- Closes a floor robot from above. Datum: robot centre, floor z 0, y forward; mm.
- Body: rim z 67, rear radius 163. Eight screw posts, tops z 59.5: (±72, 122), (±81, 70), (±146, −34), (±119, −90.5). Sockets 1.5 deep: 7.2 round at (146, −34), 7.2 × 8.4 slot opposite, others 8.4.
- Glass 298 × 3, underside z 73; foam tape 10 wide, radius 140.
- Scanner at (0, 24), head 68 across; lugs z 60 at (46, 38), (46, 10), (−42, 50), (−42, −2).
- Turret cap 89 across; four feet, z 80, radius 40, on the diagonals.
- Button bezel at (0, 95), plug 46.7 × 21.7; switches x ±12.5, z 62.6.
- Container top z 66.5; latch hook 16 wide, rear face y −158, top z 69.5.
- Ends roller tray's lift: (±50, −13), z 48.8. Retains switches: (±119.6, 43.4), z 56.3.
- Bumper round the front, travels 4 rearward: lip radius 153.8 about (0, 2), z 73 to 75; ends slant back at 30° from (±149, −2.5). Its two fins, tops z 66.7, stand under the cover's ledge at (±147, 28).
- Lifting: 38 N upward under front edge.
- 100,000 yearly.

So many mates at different heights suit one moulding, in tough PC-ABS, with everything drawn along z. The deck is 3 mm thick, from z 70 to 73.

Glass grows less than plastic: over 40 K the difference at radius 140 is about 0.3 mm. The glass therefore sits on foam tape, in a bed 0.4 mm deep, and the deck can creep under it.

Eight bosses with 7 mm ends enter the posts. Only the round seat and the slot locate them; the other six have 1.4 mm of freedom, so moulding scatter can't jam the cover. The lifting load acts ahead of all the screws, so the front pair takes the most: at worst 38 × (153 − 70) / (122 − 70) = 61 N, or 30 N each, which a 2.9 mm tapping screw in PC-ABS holds many times over.

All eight screw holes end at z 70.5, inside the deck. Run up to z 73, the two at (±119, −90.5) would break through the deck under the glass's edge, in a gap 0.9 mm wide.

A collar rises to z 80 for the turret, with a 72 mm hole that leaves 2 mm round the scanner's head. A sunk pocket takes the buttons. Behind the hook hangs a short block that holds the container. Plain posts reach down to the tray and the switches. Over the container only 3.5 mm of height is free, so a grid of ribs 1.3 mm thick and 3 mm high stiffens the deck there.

The part in FreeCAD (millimetres):

```python
"""Top cover."""

import math
import FreeCAD as App
import Part
from FreeCAD import Vector

WALL = 2
PLATE = 3
DRAFT = 0.6
BOSS_D = 6
PILOT_D = 2.5
SMALL_CLEAR_D = 2.5
BODY_R, HEIGHT = 163, 76
SEAM_Z = 67
GLASS_R, GLASS_T = 149, 3
GLASS_TAPE_R = 140
GLASS_TAPE_W = 10
GLASS_TAPE_BED = 0.4
DECK_Z = HEIGHT - GLASS_T
CEILING_Z = DECK_Z - PLATE
RIM_R, RIM_DROP = 154.5, 8
LEDGE_R = 153.4
GAP_ANGLE = 30
REAR_END_Y = -12
COVER_POSTS = [(72, 122), (81, 70), (146, -34), (119, -90.5)]
POST_Z = 58
SPIGOT_D = 7
TURRET_Y = 24
TURRET_R = 44.5
SLOT_LOW = 80
COLLAR_BORE = 72
CAP_POST_R, CAP_POSTS = 40, 4
BUTTON_Y = 95
BUTTON_PITCH = 25
POCKET_L, POCKET_W, POCKET_Z = 47, 22, 66
ROOF_Z = 50.5
LIFT_SWITCH = (119.6, 41.9)
ROLLER_Y = -13
ROLLER_R = 20
TUNNEL_R = 21.5
FLOAT_Y = 31
FLOAT_Z = 17
FLOAT_SWING = 7
TRAY_STOP_X = 50
SCAN_BOSSES = [(46, 14), (46, -14), (-42, 26), (-42, -26)]
SCAN_Z = 58
HOOK_W = 16
HOOK_BACK = -158
HOOK_TOP = 69.5
LIFT_T = 5.8  # case thickness
LIFT_BELOW = 1.5  # mounting holes above the case's foot


def pair(*places):
    """The places on the right, each followed by its twin on the left."""
    return [(side * x, y) for x, y in places for side in (1, -1)]


def polar(radius, angle, about=(0, 0)):
    return about[0] + radius * math.cos(math.radians(angle)), about[1] + radius * math.sin(math.radians(angle))


def swung(point, about, angle):
    dx, dy = point[0] - about[0], point[1] - about[1]
    return polar(math.hypot(dx, dy), math.degrees(math.atan2(dy, dx)) + angle, about)


def discs(diameter, places, start, end, angle=DRAFT):
    """Round solids from height start to end. They narrow toward the end by the draft angle."""
    radius, height = diameter / 2, abs(end - start)
    direction = Vector(0, 0, 1 if end > start else -1)
    if not angle:
        return [Part.makeCylinder(radius, height, Vector(x, y, start), direction) for x, y in places]
    end_radius = radius - height * math.tan(math.radians(angle))
    return [Part.makeCone(radius, end_radius, height, Vector(x, y, start), direction) for x, y in places]


def outline(points):
    return Part.makePolygon([Vector(x, y, 0) for x, y in points + points[:1]])


def pad(length, width, x, y):
    """A rectangle about its middle."""
    dx, dy = length / 2, width / 2
    return outline([(x - dx, y - dy), (x + dx, y - dy), (x + dx, y + dy), (x - dx, y + dy)])


def prism(profile, start, end, angle=DRAFT):
    """A solid from height start to end, narrowing toward the end by the draft angle. The profile is a function of the inset."""
    inset = abs(end - start) * math.tan(math.radians(angle))
    first = profile(0).translated(Vector(0, 0, start))
    last = profile(inset).translated(Vector(0, 0, end))
    return Part.makeLoft([first, last], True, True)


def lathe(profile):
    """A solid of revolution about z, from (radius, height) points."""
    section = Part.Face(Part.makePolygon([Vector(r, 0, z) for r, z in profile + profile[:1]]))
    return section.revolve(Vector(0, 0, 0), Vector(0, 0, 1), 360)


def behind(end_y, inset=0):
    """All that lies behind the slanted gaps between bumper and body."""
    x = GLASS_R - inset * math.tan(math.radians(GAP_ANGLE / 2))
    y = end_y - inset
    corner = (180, y - (180 - x) * math.tan(math.radians(GAP_ANGLE)))
    return outline([(-180, -180), (180, -180), corner, (x, y), (-x, y), (-corner[0], corner[1])])


def cap_posts():
    return [polar(CAP_POST_R, 45 + k * 360 / CAP_POSTS, (0, TURRET_Y)) for k in range(CAP_POSTS)]


def scan_bosses():
    return [(x, y + TURRET_Y) for x, y in SCAN_BOSSES]


def buttons():
    return pair((BUTTON_PITCH / 2, BUTTON_Y))


def stadium(length, width):
    r = width / 2
    x = length / 2 - r
    low, high = BUTTON_Y - r, BUTTON_Y + r
    return Part.Wire([
        Part.LineSegment(Vector(-x, low, 0), Vector(x, low, 0)).toShape(),
        Part.Arc(Vector(x, low, 0), Vector(x + r, BUTTON_Y, 0), Vector(x, high, 0)).toShape(),
        Part.LineSegment(Vector(x, high, 0), Vector(-x, high, 0)).toShape(),
        Part.Arc(Vector(-x, high, 0), Vector(-x - r, BUTTON_Y, 0), Vector(-x, low, 0)).toShape(),
    ])


def glass_tape_ring(start, end, grow=0.0):
    outer = discs(2 * (GLASS_TAPE_R + grow) + GLASS_TAPE_W, [(0, 0)], start, end)[0]
    inner = discs(2 * (GLASS_TAPE_R - grow) - GLASS_TAPE_W, [(0, 0)], start, end, -DRAFT)[0]
    return outer.cut(inner)


seat_r, shoulder, turret = GLASS_R + 0.3, HEIGHT - RIM_DROP, (0, TURRET_Y)

skin = lathe([(0, SEAM_Z), (LEDGE_R, SEAM_Z), (LEDGE_R, SEAM_Z + WALL), (GLASS_R - 0.4, SEAM_Z + WALL), (GLASS_R - 0.5, DECK_Z), (0, DECK_Z)])
rim = lathe([(0, SEAM_Z), (BODY_R, SEAM_Z), (BODY_R, shoulder), (RIM_R, HEIGHT), (seat_r, HEIGHT), (seat_r, DECK_Z), (0, DECK_Z)])
rim = rim.common(prism(lambda inset: behind(REAR_END_Y, inset), SEAM_Z, HEIGHT))
cover = skin.fuse(rim).removeSplitter()

cover = cover.cut(discs(2 * (GLASS_R - 0.4 - WALL), [(0, 0)], SEAM_Z, CEILING_Z)[0])
hollow = lathe([(0, SEAM_Z), (BODY_R - WALL - 0.4, SEAM_Z), (RIM_R - 0.9, HEIGHT - WALL), (seat_r + WALL, HEIGHT - WALL), (seat_r + WALL - 0.1, CEILING_Z), (0, CEILING_Z)])
hollow = hollow.common(prism(lambda inset: behind(REAR_END_Y, WALL + inset), SEAM_Z, HEIGHT))
cover = cover.cut(hollow).removeSplitter()

# screw bosses and the catch of the container's latch
catch = Part.makeBox(
    HOOK_W + 4, HOOK_BACK - 0.2 + BODY_R - 1.5, HOOK_TOP + 1 - SEAM_Z,
    Vector(-HOOK_W / 2 - 2, -BODY_R + 1.5, SEAM_Z))
bosses = catch.fuse(
    discs(SPIGOT_D, pair(*COVER_POSTS), POST_Z + 0.5, DECK_Z + 2, -DRAFT)
    + discs(SPIGOT_D, pair(*COVER_POSTS), POST_Z + 0.5, POST_Z, 45))
bosses = bosses.common(lathe([(0, POST_Z), (BODY_R - 1, POST_Z), (BODY_R - 1, shoulder), (RIM_R - 0.5, HEIGHT - 1), (seat_r + 1, HEIGHT - 1), (seat_r + 1, DECK_Z - 1), (0, DECK_Z - 1)]))
cover = cover.fuse(bosses.Solids).removeSplitter()

posts = discs(BOSS_D + 0.3, scan_bosses(), CEILING_Z, SCAN_Z + WALL)
# posts that end the tray's float, and that keep the lift switches on their pegs
posts += discs(4.5, pair((TRAY_STOP_X, ROLLER_Y)), CEILING_Z, swung((ROLLER_Y, ROLLER_R), (FLOAT_Y, FLOAT_Z), -FLOAT_SWING)[1] + TUNNEL_R + WALL)
posts += discs(4, pair((LIFT_SWITCH[0], LIFT_SWITCH[1] + LIFT_BELOW)), CEILING_Z, ROOF_Z + LIFT_T + 0.2)
cover = cover.fuse(posts).removeSplitter()

# ribs over the container
ribs = []
for length, width, x, y in [(1.3, 88, x, -92) for x in (-60, -20, 20, 60)] + [(160, 1.3, 0, y) for y in (-122, -92, -62)]:
    ribs.append(prism(lambda inset: pad(length - 2 * inset, width - 2 * inset, x, y), CEILING_Z, SEAM_Z))
cover = cover.fuse(ribs).removeSplitter()

cover = cover.cut(glass_tape_ring(DECK_Z, DECK_Z - GLASS_TAPE_BED, 1))  # bed of the glass's tape

# collar of the turret
cover = cover.fuse(discs(2 * TURRET_R, [turret], DECK_Z, SLOT_LOW)[0]).removeSplitter()
cover = cover.cut(discs(2 * (TURRET_R - WALL), [turret], CEILING_Z, SLOT_LOW - WALL)[0])
cover = cover.cut(
    discs(COLLAR_BORE, [turret], SLOT_LOW - WALL, SLOT_LOW, 0)
    + discs(SMALL_CLEAR_D, cap_posts(), SLOT_LOW - WALL, SLOT_LOW, 0))

# pocket of the buttons
cover = cover.fuse(prism(lambda inset: stadium(POCKET_L + 2 * WALL - 2 * inset, POCKET_W + 2 * WALL - 2 * inset), CEILING_Z, POCKET_Z - WALL)).removeSplitter()
cover = cover.cut(prism(lambda inset: stadium(POCKET_L - 2 * inset, POCKET_W - 2 * inset), DECK_Z, POCKET_Z))
cover = cover.cut(
    discs(5, buttons(), POCKET_Z - WALL, POCKET_Z, 0)
    + discs(SMALL_CLEAR_D, [(0, BUTTON_Y)], POCKET_Z - WALL, POCKET_Z, 0))

cover = cover.cut(discs(PILOT_D, pair(*COVER_POSTS), POST_Z, CEILING_Z + 0.5))  # blind, so that the deck stays shut under the glass
cover = cover.cut(discs(PILOT_D, scan_bosses(), SCAN_Z + WALL, CEILING_Z))

result = cover.removeSplitter()
Part.show(result)
```
